Cooling air, 0.153 m³/s, leaves a UPS cabinet through this upper rear cover, which must also keep out dust, drips (IP51) and a 12 mm test finger. With x from the middle, to the right as seen from the front, and z from the ground, its posts have M5 threads at x ±234 mm, z 890, 1160 and 1430; the side panels' flanges end at x ±242.5, inner walls at x ±221 reach to 4 mm from its inside, and foam strips 12 mm wide and 3 mm thick seal it to the lower cover at z 850 and the roof's edge at z 1468, which stands 1 to 2.5 mm outside the cover's outer face. A 410 mm square filter mat lies inside, centred at x 0, z 1085, in two rails and a ledge that are spot-welded to the cover; an M5 earth stud is welded on inside at x −160, z 1420, and signal cables pass a grommet for a 40 mm hole at x −60, z 1400; 800 covers are needed a year.

The cover is a grille, a lid and a seat for two seals in one sheet of 1.5 mm DC01, punched, folded and, once the mat's rails and ledge and the earth stud are welded on, powder-coated with the stud masked. Its 224 slots of 40 × 6 mm open 0.0538 m², so the air leaves at 0.153 / 0.0538 = 2.8 m/s. At 6 mm high they stop a 12 mm finger. The field measures 390 × 384 mm and stays inside the mat's edges, so no slot bypasses the filter. The slots repeat at 50 × 14 mm, and a cluster tool punches four at a stroke.

The top and bottom edges are folded in by 14 mm, which gives the 12 mm foam strips a seat and stiffens the sheet. These lips end 24 mm short of the sides, 3.5 mm clear of the inner walls. The sheet is 483 × 614 mm, which leaves 1 mm to the side panels and 2 mm at top and bottom for the 3 mm foam. The upper strip is glued on 2.5 mm proud of the outer face, or the roof's edge would miss it. Without pads the corners miss IP51: beyond the lips the sheet is only 608 mm high, and between the ends of lips and foam and the inner walls a gap 3.5 mm wide and at least 5 mm high stays open to dust. So a soft foam pad 8 mm thick, 6 mm wide and 16 mm high is glued inside each lower corner, from the lip's end over the edge of the wall, which squeezes it to 4 mm. It ends 1.5 mm below the cover's edge. The lower cover's designer is asked for the same pad in that cover's upper corners, ending 1.5 mm above its edge: the two meet in the 2 mm seam with 1 mm of squeeze, and either cover comes off alone, while a single pad across the seam would be caught behind the other cover. At the upper corners a pad on the cover would lie 2.5 mm inside the roof's edge and miss it. There the roof's designer is asked for a pad of the same foam and thickness, 7 mm wide and 40 mm high, glued inside the roof's edge and hanging 20 mm below it: it fills the 6.5 mm between that edge and the wall, the cover presses on its lower half, and the ends of lip and strip squeeze it sideways by 1 mm. Outside these pads the roof's edge stands 2.5 mm off the posts, and dust can climb over their tops; IP51 needs that slit sealed too, which is also asked of the roof's designer. Six 5.5 mm holes take the M5 screws.

The model, in CadQuery:

```python
"""Rear cover. Origin: the middle of its lower edge, 852 mm above the ground, on the outer face; the cabinet lies toward -Y."""

import cadquery as cq

SKIN_T = 1.5
LIP = 24
CLEAR = {3: 3.4, 4: 4.5, 5: 5.5, 6: 6.6, 8: 9, 12: 13}  # clearance holes by thread
PLATE_HALF = 241.5
PLATE_SCREW_X = 234
REAR_LIP = 14
REAR_COVER_Z, REAR_COVER_SCREWS = (852, 1466), (890, 1160, 1430)
SIGNAL_EXIT = (-60, 1400)
EXHAUST_SLOT, EXHAUST_PITCH, EXHAUST_COUNT, EXHAUST_Z = (40, 6), (50, 14), (8, 28), 1085
GROMMET_HOLE = 40

height = REAR_COVER_Z[1] - REAR_COVER_Z[0]
flange_length = 2 * (PLATE_HALF - LIP)
bend = 2 * SKIN_T  # outer radius of the bends

# The channel: the middle of the sheet with its top and bottom flanges
inside = (
    cq.Workplane("XY")
    .box(flange_length, REAR_LIP - SKIN_T, height - 2 * SKIN_T)
    .edges("|X and >Y")
    .fillet(bend - SKIN_T)
    .translate((0, -(REAR_LIP + SKIN_T) / 2, height / 2))
)
channel = (
    cq.Workplane("XY")
    .box(flange_length, REAR_LIP, height)
    .edges("|X and >Y")
    .fillet(bend)
    .translate((0, -REAR_LIP / 2, height / 2))
    .cut(inside)
)

# The flat sheet runs past the flanges on both sides; foam pads, glued in later, seal its lower corners
web = (
    cq.Workplane("XZ", origin=(0, 0, height / 2))
    .rect(2 * PLATE_HALF, height - 2 * bend)
    .extrude(SKIN_T)
)

screw_holes = (
    cq.Workplane("XZ")
    .pushPoints([(x, z - REAR_COVER_Z[0]) for x in (-PLATE_SCREW_X, PLATE_SCREW_X) for z in REAR_COVER_SCREWS])
    .circle(CLEAR[5] / 2)
    .extrude(SKIN_T)
)
exhaust = (
    cq.Workplane("XZ", origin=(0, 0, EXHAUST_Z - REAR_COVER_Z[0]))
    .rarray(*EXHAUST_PITCH, *EXHAUST_COUNT)
    .rect(*EXHAUST_SLOT)
    .extrude(SKIN_T)
)
signal_exit = (
    cq.Workplane("XZ")
    .center(SIGNAL_EXIT[0], SIGNAL_EXIT[1] - REAR_COVER_Z[0])
    .circle(GROMMET_HOLE / 2)
    .extrude(SKIN_T)
)

result = channel.union(web).cut(screw_holes).cut(exhaust).cut(signal_exit)
```
